Two antennas stand at the tail of a small drone, and one part should hold both. Origin midway between its screws, on the deck; y rearward, z up, mm.

- M2 screws from above at (±7.5, 0), heads 3.5 across, driven with a straight key.
- The deck has a notch between the screws, 9.2 wide and open to the rear. The video antenna's lead comes up through it.
- Video antenna: round stem, 2.8 to 3.2 across. Held without tools, free to be pulled out, and pointing up and back, away from the battery.
- Receiver antenna: a thin T, up to 2.7 thick, lying across the frame and not touching the other.
- Crashes bend antennas, so the holder should give a little.
- 300 a year.

A tube leaning back 45° points the video antenna clear of the battery, and its lower end opens over the notch for the lead. The bore is 3.4 mm. At the top two jaws narrow to 2.6 mm, and a slit 0.8 mm wide and 9 mm long lets them spring, so any stem from 2.8 to 3.2 mm is gripped.

An ear on each side carries the T antenna in 3 mm holes. Their common axis passes 5.9 mm from the tube's axis, which leaves 1.7 mm between hole and tube. Webs blend the ears into the tube and support both.

The 2 mm foot takes the two screws. The ears stand partly over the heads, so a 4 mm way is cut down past them for head and key.

This shape would need slides in a mould. In PA12, which gives a little before it breaks, it prints foot down, and bore and slit are open at their ends, so the powder runs out.

The model, in FreeCAD:

```python
"""Antenna holder."""

import math

import FreeCAD as App
import Part
from FreeCAD import Vector

M2_PRINT = 2.4  # M2 clearance in a print
TAIL_X = 7.5
TAIL_EAR = 2.9
HOLDER_T, HOLDER_FRONT, HOLDER_BACK, HOLDER_CORNER = 2, -2, 4, 2
EAR_T, EAR_R, EAR_AT, EAR_LEAN = 2.4, 3.3, (5.5, 11.9), 15
EAR_HEEL = 7.5
EAR_HOLE = 3  # for the receiver's T antenna, which passes in front of the tube
TUBE_D, TUBE_BORE, TUBE_L, TUBE_LEAN, TUBE_Y = 5.4, 3.4, 14.2, 45, 1.9
TUBE_SLIT, SLIT_L, JAW_GAP, JAW_L, JAW_RAMP = 0.8, 9, 2.6, 1, 1.2  # two spring jaws grip the video antenna's stem, 2.8 to 3.2 across
WEB_T, WEB_H, WEB_R, WEB_LAP = 2, 3, 1.8, 0.3
HEAD_ROOM = 4

X, Z = Vector(1, 0, 0), Vector(0, 0, 1)


def prism(corners, along):
    """A polygon, extruded."""
    return Part.Face(Part.makePolygon(corners + corners[:1])).extrude(along)


def both_sides(half):
    """The corners of a right half, and back along their mirror image."""
    return half + [(-x, y) for x, y in half[::-1]]


outer, inner = TAIL_X + TAIL_EAR, TAIL_X + TAIL_EAR - EAR_T
tube = App.Placement(Vector(0, TUBE_Y, 0), App.Rotation(X, -TUBE_LEAN)).toMatrix()
neck = EAR_R * math.cos(math.radians(EAR_LEAN)), -EAR_R * math.sin(math.radians(EAR_LEAN))

# round, but for a ramped flat on each jaw
profile = both_sides([(TUBE_D / 2, -TUBE_L), (TUBE_D / 2, TUBE_L - SLIT_L), (JAW_GAP / 2, TUBE_L - JAW_L - JAW_RAMP), (JAW_GAP / 2, TUBE_L - JAW_RAMP), (TUBE_BORE / 2, TUBE_L)])
bore = prism([Vector(-TUBE_D / 2, y, z) for y, z in profile], X * TUBE_D)
bore = bore.common(Part.makeCylinder(TUBE_BORE / 2, 2 * TUBE_L, Vector(0, 0, -TUBE_L)))

# an ear
profile = [(0, 0), (EAR_HEEL, 0), (EAR_AT[0] + neck[0], EAR_AT[1] + neck[1]), (EAR_AT[0] - neck[0], EAR_AT[1] - neck[1]), (0, HOLDER_T)]
ear = prism([Vector(inner, y, z) for y, z in profile], X * EAR_T)
ear = ear.fuse(Part.makeCylinder(EAR_R, EAR_T, Vector(inner, *EAR_AT), X))
ear = ear.cut(Part.makeCylinder(EAR_HOLE / 2, EAR_T, Vector(inner, *EAR_AT), X))

# blends the ear into the tube
left, right = TUBE_D / 2 - WEB_LAP, inner + WEB_LAP
end, top = inner + EAR_T / 2, WEB_H + WEB_R
bend = WEB_R * math.sin(math.radians(45))


def on_web(x, z):
    return Vector(x, -WEB_T / 2, z)


edges = Part.makePolygon([on_web(left, top), on_web(0, top), on_web(0, 0), on_web(end, 0), on_web(end, top), on_web(right, top)]).Edges
edges += [
    Part.Arc(on_web(right, top), on_web(right - WEB_R + bend, top - bend), on_web(right - WEB_R, WEB_H)).toShape(),
    Part.makeLine(on_web(right - WEB_R, WEB_H), on_web(left + WEB_R, WEB_H)),
    Part.Arc(on_web(left + WEB_R, WEB_H), on_web(left + WEB_R - bend, top - bend), on_web(left, top)).toShape(),
]
web = Part.Face(Part.Wire(edges)).extrude(Vector(0, WEB_T, 0)).transformed(tube)
side = ear.fuse(web)

profile = both_sides([(TAIL_X - TAIL_EAR, HOLDER_FRONT), (TAIL_X - HOLDER_CORNER, -TAIL_EAR), (outer, -TAIL_EAR), (outer, HOLDER_BACK)])
plate = prism([Vector(x, y, 0) for x, y in profile], Z * HOLDER_T)
corners = [e for e in plate.Edges if abs(e.CenterOfMass.x) > outer - 1e-4 and e.CenterOfMass.y < -TAIL_EAR + 1e-4]
plate = plate.makeFillet(HOLDER_CORNER, corners)

stem = Part.makeCylinder(TUBE_D / 2, TUBE_L + TUBE_D, Vector(0, 0, -TUBE_D)).transformed(tube)
holder = plate.multiFuse([side, side.mirror(Vector(0, 0, 0), X), stem]).removeSplitter()
holder = holder.common(Part.makeBox(4 * outer, 4 * outer, 4 * outer, Vector(-2 * outer, -2 * outer, 0)))
holder = holder.cut(bore.transformed(tube))

# the slit between the jaws
slit_x = TUBE_D / 2 + WEB_LAP
slit_z = TUBE_L - SLIT_L + TUBE_SLIT / 2
slit = Part.makeBox(2 * slit_x, TUBE_SLIT, SLIT_L, Vector(-slit_x, -TUBE_SLIT / 2, slit_z))
slit = slit.fuse(Part.makeCylinder(TUBE_SLIT / 2, 2 * slit_x, Vector(-slit_x, 0, slit_z), X))
holder = holder.cut(slit.transformed(tube))

for x in (-TAIL_X, TAIL_X):
    holder = holder.cut(Part.makeCylinder(M2_PRINT / 2, HOLDER_T + EAR_AT[1], Vector(x, 0, 0)))
    holder = holder.cut(Part.makeCylinder(HEAD_ROOM / 2, EAR_AT[1], Vector(x, 0, HOLDER_T)))

result = holder.removeSplitter()
Part.show(result)
```
